Design the piston of a double-acting air cylinder with a greased, hard-anodised 40 mm bore. Its front stop is a flat ring from 24.6 to 38.4 mm across; its rear stop lies 66.75 mm behind that, on the floor of a dish 28 mm across and 1 mm deep. It must travel at least 50 mm between them, and air entering at the wall must reach its face at either stop. The bore is a full 40 mm only from 2.5 to 62 mm behind the front stop; at the air inlets beyond, it widens to 41.2 mm, and the seal must not run there. The rod's end is 15.9 mm across, with a shoulder, a neck 8 mm across and 2.5 mm long with an O-ring of 1.5 mm cord, and an M10 x 1.25 spigot 11 mm long. The piston also carries a waisted seal, 41 mm across when fitted on a 32 mm root and 2.8 mm wide, and a slit magnet ring of 39 x 31 x 4 mm. Side load is 45 N, blows reach 10 kN, and 10,000 a year are needed.

Between the stops, 66.75 mm less a travel of 50.2 mm leaves 16.55 mm for the piston; the extra 0.2 mm covers tolerances. It is turned from 6061 and passivated, with lands, grooves, socket and thread cut in one chucking so that they share an axis with the rod.

A pad on each face meets the stop and leaves a 0.5 mm gap for the air. The front pad is 30 mm across and 0.5 mm high. The rear one is 26 mm across and 1.5 mm high, because it reaches into the dish. The lands are 39.88 mm across and run straight in the greased bore. The rear land has 3.65 mm of full width, so 45 N is about 0.3 MPa. At the rear stop its first 0.9 mm is still in the full bore, which keeps the seal out of the wider part; even there 45 N would be only 1.3 MPa. The magnet sits in front of the seal, in a groove 4.1 mm wide. A socket 2.5 mm deep centres the rod, and two 3 mm holes in the back take a face spanner.

The model, in FreeCAD:

```python
"""Piston."""

import FreeCAD as App
import Part
from FreeCAD import Vector

BORE = 40
STROKE = 50
LENGTH = 39.5 + STROKE
TRAVEL = STROKE + 0.2
EDGE = 0.3  # lead-in of seats and spigots
GLAND_DEPTH = 1.2
ROD_D = 16
NECK_D = 8  # thread relief that carries the piston gasket
NECK_L = 2.5
SPIGOT_D = 10  # M10 x 1.25
FRONT_WALL = 2
SEAL_L = 4.5
SEAL_ROOM = SEAL_L + 0.3  # from the front wall to the bush
BUSH_L = 7
BUSH_AT = FRONT_WALL + SEAL_ROOM  # under the front face
BUSH_SUNK = 0.2  # under the collar's stop face, so that the piston never strikes it
COLLAR_END = BUSH_AT + BUSH_L + BUSH_SUNK
RING_T = 1.75
RECESS = 2.5  # the lip behind the circlip bears about 17 kN; proof pressure gives 1.9
PLATE_AT = RECESS + RING_T
PLATE_T = 5.5
DISH_DEPTH = 1
PISTON_PLAY = 0.12
PISTON_D = BORE - PISTON_PLAY
PISTON_L = LENGTH - TRAVEL - COLLAR_END - PLATE_T + DISH_DEPTH - PLATE_AT
PISTON_CHAMFER = 0.5
PAD_D = 30  # stop pads let the air reach the piston's faces at the ends of the stroke
PAD_H = 0.5
REAR_PAD_D = 26  # it meets the plate well inside the rim, so that the plate springs and spares the circlip's groove
REAR_PAD_H = PAD_H + DISH_DEPTH
SOCKET_L = 2.5  # centres the rod
PIN_HOLE_D = 3  # for a face spanner
PIN_HOLE_DEPTH = 4
PIN_HOLE_PITCH = 20
MAGNET_ID = 31
MAGNET_AT = 2  # from the piston's front to its groove
MAGNET_GROOVE_W = 4.1
PACKING_AT = 7.6  # from the piston's front; the land behind the groove keeps to the bore when the rod is in
PACKING_GROOVE_W = 3.3
PACKING_GROOVE_D = 32  # the seal is 41 across on this root, and the bore squeezes it by 11%


def half_section(*points):
    """A face to revolve about z, through (radius, z) points."""
    corners = [Vector(x, 0, z) for x, z in points]
    return Part.Face(Part.makePolygon(corners + corners[:1]))


def groove(inner_d, outer_d, top, width):
    """The section of a square groove from z = top downward."""
    return half_section((inner_d / 2, top), (outer_d / 2, top), (outer_d / 2, top - width), (inner_d / 2, top - width))


def turned(section):
    """The solid of a section revolved about z."""
    return section.revolve(Vector(0, 0, 0), Vector(0, 0, 1), 360)


r, pad, rear_pad = PISTON_D / 2, PAD_D / 2, REAR_PAD_D / 2
c, back = PISTON_CHAMFER, REAR_PAD_H - PISTON_L
gland = NECK_D / 2 + GLAND_DEPTH
piston = turned(half_section(
    (0, 0), (pad, 0), (pad, -PAD_H), (r - c, -PAD_H), (r, -PAD_H - c),
    (r, back + c), (r - c, back), (rear_pad, back), (rear_pad, -PISTON_L), (0, -PISTON_L)))
piston = piston.cut(turned(groove(MAGNET_ID, BORE, -MAGNET_AT, MAGNET_GROOVE_W)))
piston = piston.cut(turned(groove(PACKING_GROOVE_D, BORE, -PACKING_AT, PACKING_GROOVE_W)))
# Socket for the rod, gasket seat and thread
piston = piston.cut(turned(half_section(
    (0, 0), (ROD_D / 2 + EDGE, 0), (ROD_D / 2, -EDGE), (ROD_D / 2, -SOCKET_L),
    (gland + EDGE, -SOCKET_L), (gland, -SOCKET_L - 2 * EDGE), (gland, -SOCKET_L - NECK_L),
    (SPIGOT_D / 2, -SOCKET_L - NECK_L), (SPIGOT_D / 2, -PISTON_L), (0, -PISTON_L))))
for x in (-PIN_HOLE_PITCH / 2, PIN_HOLE_PITCH / 2):
    piston = piston.cut(Part.makeCylinder(PIN_HOLE_D / 2, PIN_HOLE_DEPTH, Vector(x, 0, -PISTON_L)))

result = piston
Part.show(result)
```
